We need a mount that sets a planetary gearbox against a rack: three per machine, 120 a year.

Datum is the outer face of the machine's frame plate and the middle of a window in it. The window is 108 mm wide and 118 mm long in the direction that moves the pinion toward the rack, with 8 mm corners. Four M8 threads surround it on 132 x 70 mm, the 70 along that direction. The frame plate is at least 19 mm thick. The rack fills the band from 35 to 59 mm behind its outer face.

The gearbox has a 90 mm square flange with 5 mm chamfers on its corners, an 80 mm spigot 10 mm long, and four 6.6 mm holes on a 100 mm circle. Its shaft ends 48 mm from the flange. Peak force at the pinion is 4 kN. The mesh must adjust by at least 2 mm either way.

The shaft is too short for a flat mount. On a 12 mm plate outside the frame, it would end 36 mm deep, only 1 mm into the rack's band. So the part is a flanged cup that sinks the gearbox into the window. Its seat lies 9 mm below the frame's outer face, and the shaft then reaches 57 mm.

It is milled from 6061-T6, as pocket and bored seat come out of one setting. The flange is 160 x 120 x 12 mm. The cup is 106 mm square outside and 18 mm deep, so it stays inside the frame plate's thickness. Its pocket is 94 mm square, 2 mm clear of the gearbox's sides. The pocket's 8 mm corners clear the gearbox only because that is chamfered, and by 1.9 mm; a sharp corner would foul them by 0.5 mm. The 9 mm floor has the 80 mm bore and four M6 threads.

Four slots, 15 x 9 mm, give 3.5 mm of mesh adjustment either way. The window leaves 6 mm in that direction, so the slots end the movement first.

CAD program (CadQuery, mm):

```python
"""Drive plate. A flanged cup; the gearbox is screwed to its floor."""

import cadquery as cq

CLEAR = {4: 4.5, 5: 5.5, 6: 6.6, 8: 9, 10: 11}
LEAD_IN = 0.5
GEARBOX_PCD = 100
GEARBOX_SPIGOT = 80
DRIVE_PLATE, DRIVE_BOLTS, DRIVE_SLOT = (160, 120, 12), (132, 70), 15
DRIVE_CUP = (106, 106, 18)
DRIVE_POCKET = (94, 94, 21)
DRIVE_CORNER = 8
GEARBOX_SEAT = DRIVE_PLATE[2] - DRIVE_POCKET[2]


plate = (
    cq.Workplane("XY")
    .rect(*DRIVE_PLATE[:2])
    .extrude(DRIVE_PLATE[2])
    .edges("|Z")
    .fillet(6)
)
slots = (  # the slots set the pinion's mesh
    cq.Workplane("XY")
    .rarray(*DRIVE_BOLTS, 2, 2)
    .slot2D(DRIVE_SLOT, CLEAR[8], 90)
    .extrude(DRIVE_PLATE[2])
)
cup = (
    cq.Workplane("XY")
    .rect(*DRIVE_CUP[:2])
    .extrude(-DRIVE_CUP[2])
    .edges("|Z")
    .fillet(DRIVE_CORNER)
)
pocket = (
    cq.Workplane("XY", origin=(0, 0, GEARBOX_SEAT))
    .rect(*DRIVE_POCKET[:2])
    .extrude(DRIVE_POCKET[2])
    .edges("|Z")
    .fillet(DRIVE_CORNER)
)

result = (
    plate.cut(slots)
    .union(cup)
    .cut(pocket)
    .copyWorkplane(cq.Workplane("XY", origin=(0, 0, GEARBOX_SEAT)))
    .pushPoints([(0, 0)])
    .cskHole(GEARBOX_SPIGOT, GEARBOX_SPIGOT + 2 * LEAD_IN, 90)
    .polarArray(GEARBOX_PCD / 2, 45, 360, 4)
    .hole(6)
)
```
